The flag rides under a table's slide and darkens slot sensors as it passes.

- Datum: underside of the belt clamp that carries it, at the slide's middle (mm).
- Clamp: M3 threads at x ±20, y 16.
- Sensors: slots 6 wide, centred on y 22, open upwards; slot top 9.3 below the datum, slot floor 15.3 below.
- The two end sensors stand 681 apart, midway about the slide's 600 travel. Each must trip 0.5 after the slide leaves its stroke.
- A guide block moves along with the flag, its side at y 23, from the datum's level down to 7.8 below.
- Speed 1.5 m/s, no contact, no load but its own weight.
- Dry room; must be opaque.
- One a table, 300 a year.

The sensors' spacing gives the length: 681 − 600 − 2 × 0.5 = 80 mm. The rest is a small angle with one bend, laser-cut from 1 mm DC01 steel and zinc plated. It is opaque, stiff enough at this size and needs no tooling.

The upright leg is centred on y 22, so it has 2.5 mm on each side in the slot and passes 0.5 mm beside the guide block, which moves with it. It reaches 13.8 mm below the clamp. That is 4.5 mm into the slot and 1.5 mm above its floor.

The flat leg turns inwards to y 12 and takes two M3 screws from below through 3.4 mm holes. Their play lets the flag be set along the travel. The lower corners are rounded to 1.5 mm.

The model, in FreeCAD:

```python
"""Sensor flag. z is measured from the table's mounting plane; the clamp's underside, the brief's datum, lies at z = 40.3."""

import math
import FreeCAD as App
import Part
from FreeCAD import Vector

SIDES = (-1, 1)
CLEAR = {3: 3.4, 4: 4.5, 5: 5.5}
CLAMP_Z = 48.3  # the belt's land
CLAMP_T = 8
CLAMP_SCREW_Y = 16
CLAMP_BACK_Z = CLAMP_Z - CLAMP_T
SENSOR_Y = 22
FLAG_T, FLAG_L, FLAG_Z, FLAG_TAB_Y = 1, 80, 26.5, 12
FLAG_SCREWS = [(s * 20, CLAMP_SCREW_Y) for s in SIDES]
CORNER_R = 1.5


def bent_section(corner, u_end, v_end, t):
    """A sheet bent square, in the YZ plane: its outer corner, and where its legs end along y and z."""
    (u, v), su, sv = corner, math.copysign(1, u_end - corner[0]), math.copysign(1, v_end - corner[1])
    cu, cv = u + su * 2 * t, v + sv * 2 * t  # the bend's centre

    def bend(r):
        k = r * math.sqrt(0.5)
        return Part.Arc(Vector(0, cu, cv - sv * r), Vector(0, cu - su * k, cv - sv * k), Vector(0, cu - su * r, cv)).toShape()

    outer, inner = bend(2 * t), bend(t)
    tab = Part.makePolygon([Vector(0, cu, v), Vector(0, u_end, v), Vector(0, u_end, v + sv * t), Vector(0, cu, v + sv * t)])
    leg = Part.makePolygon([Vector(0, u + su * t, cv), Vector(0, u + su * t, v_end), Vector(0, u, v_end), Vector(0, u, cv)])
    return Part.Face(Part.Wire(tab.Edges + [inner] + leg.Edges + [outer]))


def round_off(part, along, corners, r=CORNER_R):
    """Rounds the edges along an axis that lie nearest to the given points."""
    edges = [e for e in part.Edges
             if isinstance(e.Curve, Part.Line) and abs(e.tangentAt(e.FirstParameter).dot(along)) > 0.999]
    nearest = [min(edges, key=lambda e: e.distToShape(Part.Vertex(corner))[0]) for corner in corners]
    return part.makeFillet(r, nearest)


section = bent_section((SENSOR_Y + FLAG_T / 2, CLAMP_BACK_Z), FLAG_TAB_Y, FLAG_Z, FLAG_T)
flag = section.translated(Vector(-FLAG_L / 2, 0, 0)).extrude(Vector(FLAG_L, 0, 0))
flag = round_off(flag, Vector(0, 1, 0), [Vector(s * FLAG_L / 2, SENSOR_Y, FLAG_Z) for s in SIDES])
for x, y in FLAG_SCREWS:
    flag = flag.cut(Part.makeCylinder(CLEAR[3] / 2, FLAG_T, Vector(x, y, CLAMP_BACK_Z - FLAG_T)))

result = flag
Part.show(result)
```
